A rolling cat toy's rear case is split level along its roll axis. This is the upper half; 100,000 a year. Datum in mm: roll axis, y up, z forward from the head's rim.

- Lower half: meets at y 0, lips 1 x 1.2; outside radius 25 at z 0, 12.1 at z −39. Bosses at x ±14.6, z −8 and −21, tops at y −5.7, pilots 1.6. A loose plate, holes 4.8, lies flush round them.
- Hub: journal 8, z −31.8 to −40.2; flange 11.5 ahead, skirt 20 behind. Pull 50 N, 65° off axis.
- Motor's pad: top at y 5.7, z −17.5 to −5.5.
- Board 38 across, back at z 5; control plate 38.5 across, z 11.2 to 12.8, its top edge cut flat at y 18.1 to leave a spring catch room.
- Head: bore 47, thread lugs at radius 21.2, pitch 3, right-handed. Its rib, at radius 19.9 from z 14.4, stops 8° past the top.
- Must reopen for repair.

The half closes down over the drive and controls, so most of its features draw straight up. It is moulded in ABS with a 1.5 mm wall and 0.6° of draft; a slide forms what lies along the axis.

Four wells reach down to the bosses. Their 1.6 mm floors trap the loose plate and leave 4.4 mm of a 6 mm screw in the boss. Two ribs at y 5.7 press on the motor's pad. The hub runs in two half lands of 8.2 mm. Its flange pulls on a 1.5 mm thrust wall, which three ribs tie to the bulkhead so that the wall does not carry the tug alone.

Half the head's thread stands on the neck, up to radius 22.5, and starts in a point so that the lugs find it. Two slots free a tongue 10 mm wide at the top. Its click stands at radius 20.6, so the head's rib must push it in by 0.7 mm to pass. Ribs round the bore hold board and control plate.

CAD program (CadQuery, mm):

```python
"""Upper housing."""

import math
import cadquery as cq

SHELL_R, WALL = 25, 1.5
RUMP_ARCS = ((90, 15.5), (30, 50))  # radius of each arc of the rump, and the slope at which it ends
RUMP_FORM_END = 70  # slope to which the rump's forms run on past the shell
DRAFT = 0.6
NECK_R, NECK_BORE_R, NECK_END, SHOULDER = 21, 19.5, 14.1, 1.9
SEAT_H, SEAT_W = 0.25, 6  # four seats on the shoulder: the thread draws the head's rim tight on them
MOUTH_R, TAIL_END_Z = 10.4, -42  # the mouth overlaps the hub's skirt and keeps hair from the shaft
COLLAR_D, COLLAR_OUTER_D, COLLAR_Z = 8.2, 11.2, (-40, -32)  # the hub's bearing, from end to end: one land in the bulkhead, one in the wall ahead of it
BULKHEAD_Z, THRUST_WALL_T, TIE_T, TIE_PITCH = (-38, -36), 1.5, 1.2, 5.5  # three ribs in each half tie the thrust wall to the bulkhead
LAP_T, LAP_H, LAP_PLAY, LAP_SLOPES = 1, 1.2, 0.1, (2.5, 9, 15.5)
RING_R, RING_T = 18.2, 1.2  # ribs in the neck that hold deck and board
THREAD_PITCH, THREAD_R, THREAD_ROOT_W, THREAD_CREST_W, THREAD_START_Z = 3, 22.5, 1.7, 1, 2.6  # one turn, right-handed
THREAD_POINT = 30
POINT_W = 0.3
POINT_H = 0.4
LEAF_W = 10
LEAF_SLOT = 1.2
LEAF_ROOT_Z = 4.9
CLICK_R, CLICK_H, CLICK_T, CLICK_CREST = 20.6, 1.6, 1.7, 0.5  # the click on its tip: radius of the crest, height over the neck's end, thickness, width of the crest
CLICK_LEAD = 20
CLICK_RAMP = 40
CLEAR_D = 2.3
SCREWS = [(side * 14.6, z) for z in (-8, -21) for side in (1, -1)]  # x, z
WELL_D = 6.6
WELL_BORE = 4.2
WELL_FLOOR = 1.6
RIB_T = 1
MOTOR_RIB_Z = (-8, -15)
MOTOR_RIB_W = 9
MOTOR_H = 10
MOTOR_PAD_SQUEEZED = 0.7
SEAT_Y = -MOTOR_H / 2 - MOTOR_PAD_SQUEEZED  # the carrier's top face, and the top of the screw bosses
BOARD_Z = 5
DECK_T = 1.6
DECK_Z = 11.2
DECK_PLAY = 0.1
SLIP = 0.2
FAR = 100


def sin(degrees):
    return math.sin(math.radians(degrees))


def cos(degrees):
    return math.cos(math.radians(degrees))


def tan(degrees):
    return math.tan(math.radians(degrees))


def slab(x=(-FAR, FAR), y=(-FAR, FAR), z=(-FAR, FAR)):
    """A block between limits."""
    return cq.Workplane("XY").box(x[1] - x[0], y[1] - y[0], z[1] - z[0], centered=False).translate((x[0], y[0], z[0]))


def level(y):
    """The level plane at height y; a sketch on it lies at (x, z), and a positive extrusion goes down."""
    return cq.Workplane("XZ", origin=(0, y, 0))


def posts(points, d, y, length):
    """Round posts that rise from height y, where they have diameter d, and widen with the draft."""
    return level(y + length).pushPoints(points).circle(d / 2 + length * tan(DRAFT)).extrude(length, taper=DRAFT)


def ribs(points, width, depth, y, length):
    """Ribs that rise from height y, where they measure width by depth, and widen with the draft."""
    spread = 2 * length * tan(DRAFT)
    return level(y + length).pushPoints(points).rect(width + spread, depth + spread).extrude(length, taper=DRAFT)


def rump_at(slope, out=0):
    """Radius and z of the rump where it has that slope, out from the shell's outer face."""
    (first, turn), (second, _) = RUMP_ARCS
    if slope <= turn:
        return SHELL_R - first + (first + out) * cos(slope), -(first + out) * sin(slope)
    return SHELL_R - first + (first - second) * cos(turn) + (second + out) * cos(slope), -(first - second) * sin(turn) - (second + out) * sin(slope)


MOUTH_OUTER_R, FUR_END_Z = rump_at(RUMP_ARCS[1][1])  # the toy's plush cover ends here: the mouth stays bare, so that no pile reaches the hub


def rump_form(out=0):
    """The smooth rump, out from the shell's outer face."""
    turn, end = RUMP_ARCS[0][1], rump_at(RUMP_FORM_END, out)
    return (
        cq.Workplane("XZ")
        .moveTo(*rump_at(0, out))
        .threePointArc(rump_at(turn / 2, out), rump_at(turn, out))
        .threePointArc(rump_at(RUMP_FORM_END / 2, out), end)
        .lineTo(0, end[1])
        .lineTo(0, 0)
        .close()
        .revolve(360, (0, 0, 0), (0, 1, 0))
    )


def turned(*points):
    """A solid of revolution about z, from the corners (radius, z) of its section."""
    return cq.Workplane("XZ").polyline(points).close().revolve(360, (0, 0, 0), (0, 1, 0))


FLANK = (THREAD_ROOT_W - THREAD_CREST_W) / 2 / (THREAD_R - NECK_R)  # slope of the thread's flanks


def on_helix(angle):
    return cq.Location(cq.Vector(0, 0, THREAD_START_Z + THREAD_PITCH * angle / 360), cq.Vector(0, 0, 1), angle)


def thread(section, start, arc):
    """A length of thread: its section (radius, z from the ridge's middle) swept along the helix."""
    path = cq.Wire.makeHelix(THREAD_PITCH, THREAD_PITCH * arc / 360, NECK_R)
    ridge = cq.Workplane("XZ").polyline(section).close().sweep(path, isFrenet=True)
    return cq.Workplane(obj=ridge.val().moved(on_helix(start)))


def thread_point(section, root, start, arc):
    """The lead-in of a thread: over the arc its section narrows evenly from both flanks and sinks toward the radius of its root."""
    middle, steps, sections = sum(z for _, z in section) / len(section), 4, []
    for k in range(steps + 1):
        wide, high = (1 - (1 - left) * (k / steps) ** power for left, power in ((POINT_W, 1), (POINT_H, 2)))
        corners = [cq.Vector(root + (r - root) * high, 0, middle + (z - middle) * wide) for r, z in section]
        sections.append(cq.Wire.makePolygon(corners, close=True).moved(on_helix(start + arc * k / steps)))
    return cq.Workplane(obj=cq.Solid.makeLoft(sections))


def housing_shell():
    """Both halves as one solid of revolution: neck, shoulder, rump, thrust wall, bulkhead and mouth."""
    (back, thrust), (behind, front) = COLLAR_Z, BULKHEAD_Z
    bore, boss, wall, draft = COLLAR_D / 2, COLLAR_OUTER_D / 2, COLLAR_Z[1] - THRUST_WALL_T, SHELL_R * sin(DRAFT)
    thrust_wall = (
        cq.Workplane("YZ")
        .polyline([(0, wall), (SHELL_R, wall - draft), (SHELL_R, thrust + draft), (0, thrust), (-SHELL_R, thrust + draft), (-SHELL_R, wall - draft)])
        .close()
        .extrude(SHELL_R, both=True)
        .intersect(rump_form(-WALL / 2))
        .cut(turned((0, thrust + 0.2), (bore + 0.4, thrust + 0.2), (bore, thrust - 0.2), (bore, wall + 0.2), (bore + 0.4, wall - 0.2), (0, wall - 0.2)))
    )
    # behind the hub's flange, which a tug on the tail pulls against the thrust wall
    ties = (
        ribs([(k * TIE_PITCH, (front + wall) / 2) for k in (-1, 0, 1)], TIE_T, wall - front + 1, 0, SHELL_R)
        .intersect(rump_form(-WALL / 2))
        .cut(cq.Workplane("XY").circle(bore + 0.6).extrude(-FAR))
        .mirror("XZ", union=True)
    )
    # draft on the shoulder, from the parting line
    shoulder = (
        cq.Workplane("YZ", origin=(0, 0, -SEAT_H))
        .polyline([(0, 0), (FAR, -FAR * sin(DRAFT)), (0, FAR), (-FAR, -FAR * sin(DRAFT))])
        .close()
        .extrude(FAR, both=True)
    )
    seat = turned((0, -1), (SHELL_R - 0.2, -1), (SHELL_R - 0.2, (0.2 - WALL) * sin(DRAFT)), (0, (SHELL_R - WALL) * sin(DRAFT)))
    cavity = turned((0, front), (bore, front), (SHELL_R, front + 0.6), (SHELL_R, -SHOULDER - 0.2), (0, -SHOULDER + 1))
    return (
        rump_form()
        .union(turned((0, -30), (MOUTH_OUTER_R, -30), (MOUTH_OUTER_R, TAIL_END_Z), (0, TAIL_END_Z)))
        .intersect(slab(z=(TAIL_END_Z, FAR)))
        .cut(shoulder)
        .union(turned((0, -1), (NECK_R, -1), (NECK_R, NECK_END - 0.8), (NECK_R - 0.5, NECK_END), (0, NECK_END)))
        .union(seat.intersect(slab(x=(-SEAT_W / 2, SEAT_W / 2)).union(slab(y=(-SEAT_W / 2, SEAT_W / 2)))))
        .cut(rump_form(-WALL).intersect(cavity))
        .cut(turned((0, NECK_END), (NECK_BORE_R, NECK_END), (NECK_BORE_R, -2 * SHOULDER), (0, -2 * SHOULDER)))
        .cut(turned((0, front + 1), (bore + 0.6, front + 1), (bore + 0.6, front), (bore + 0.2, front - 0.4), (bore + 0.2, behind + 0.8), (bore, behind + 0.5), (bore, back + 0.2), (bore + 0.3, back),
                    (boss, back + 0.05), (boss, behind + 0.1), (MOUTH_R, behind - 0.1), (MOUTH_R, TAIL_END_Z + 0.3), (MOUTH_R + 0.3, TAIL_END_Z), (0, TAIL_END_Z)))
        .union(thrust_wall)
        .union(ties)
    )


def neck_ring(z):
    """A rib round the neck's bore, from z forward; its edges lead in."""
    return turned((NECK_BORE_R + 0.2, z), (RING_R + 0.3, z + 0.04), (RING_R, z + 0.25), (RING_R, z + RING_T - 0.25), (RING_R + 0.3, z + RING_T - 0.04), (NECK_BORE_R + 0.2, z + RING_T))


def lap_rebates():
    """The rebates for the two lips, which follow the wall's inner face."""
    start, middle, end = LAP_SLOPES
    outer, inner = -WALL + LAP_T / 2 + LAP_PLAY, -WALL - LAP_T / 2 - LAP_PLAY
    return (
        level(LAP_H + LAP_PLAY)
        .moveTo(*rump_at(start, outer))
        .threePointArc(rump_at(middle, outer), rump_at(end, outer))
        .tangentArcPoint(rump_at(end, inner), relative=False)
        .threePointArc(rump_at(middle, inner), rump_at(start, inner))
        .tangentArcPoint(rump_at(start, outer), relative=False)
        .close()
        .extrude(2 * LAP_H)
        .mirror("YZ", union=True)
    )


DECK_RINGS_Z = (DECK_Z - DECK_PLAY - RING_T, DECK_Z + DECK_T + DECK_PLAY)
BOARD_RING_Z = BOARD_Z - SLIP - RING_T
RIDGE = ((NECK_R - 0.3, -THREAD_ROOT_W / 2 - 0.3 * FLANK), (THREAD_R, -THREAD_CREST_W / 2), (THREAD_R, THREAD_CREST_W / 2), (NECK_R - 0.3, THREAD_ROOT_W / 2 + 0.3 * FLANK))

# screw wells; their floors trap the carrier
fittings = posts(SCREWS, WELL_D, SEAT_Y, SHELL_R + 5)
# ribs from the wells to the wall
fittings = fittings.union(ribs([(x + math.copysign(7, x), z) for x, z in SCREWS], 8, RIB_T, LAP_H + 1, SHELL_R / 2 + 2))
# ribs that bear on the motor's upper pad
fittings = fittings.union(ribs([(0, z) for z in MOTOR_RIB_Z], MOTOR_RIB_W, RIB_T, MOTOR_H / 2 + MOTOR_PAD_SQUEEZED, SHELL_R - 4))
fittings = fittings.intersect(rump_form(-WALL / 2))

half = housing_shell().union(neck_ring(BOARD_RING_Z))
for z in DECK_RINGS_Z:
    half = half.union(neck_ring(z).cut(slab(x=(-LEAF_W / 2 - LEAF_SLOT, LEAF_W / 2 + LEAF_SLOT), y=(0, FAR))))
half = (
    half.intersect(slab(y=(0, FAR)))
    .cut(lap_rebates())
    .union(fittings)
    .union(thread(RIDGE, 0, 180))
    .union(thread_point(RIDGE, RIDGE[0][0], 360, THREAD_POINT))
    .cut(posts(SCREWS, WELL_BORE, SEAT_Y + WELL_FLOOR, SHELL_R + 5))
    .cut(level(SEAT_Y).pushPoints(SCREWS).circle(CLEAR_D / 2).extrude(-WELL_FLOOR))
)

# The detent: two slots free a tongue in the neck, with a click that the head's rib passes just before the rim seats
slots = (
    level(0)
    .pushPoints([(side * (LEAF_W + LEAF_SLOT) / 2, NECK_END) for side in (1, -1)])
    .slot2D(2 * (NECK_END - LEAF_ROOT_Z), LEAF_SLOT, 90)
    .extrude(-SHELL_R)
)
lead, ramp = (CLICK_CREST / 2 + CLICK_T / tan(slope) for slope in (CLICK_LEAD, CLICK_RAMP))
click = (
    cq.Workplane("XY", origin=(0, CLICK_R, NECK_END + CLICK_H))
    .polyline([(-lead, -CLICK_T), (ramp, -CLICK_T), (CLICK_CREST / 2, 0), (-CLICK_CREST / 2, 0)])
    .close()
    .extrude(DECK_RINGS_Z[1] + SLIP - NECK_END - CLICK_H)
)

result = half.cut(slots).union(click)
```
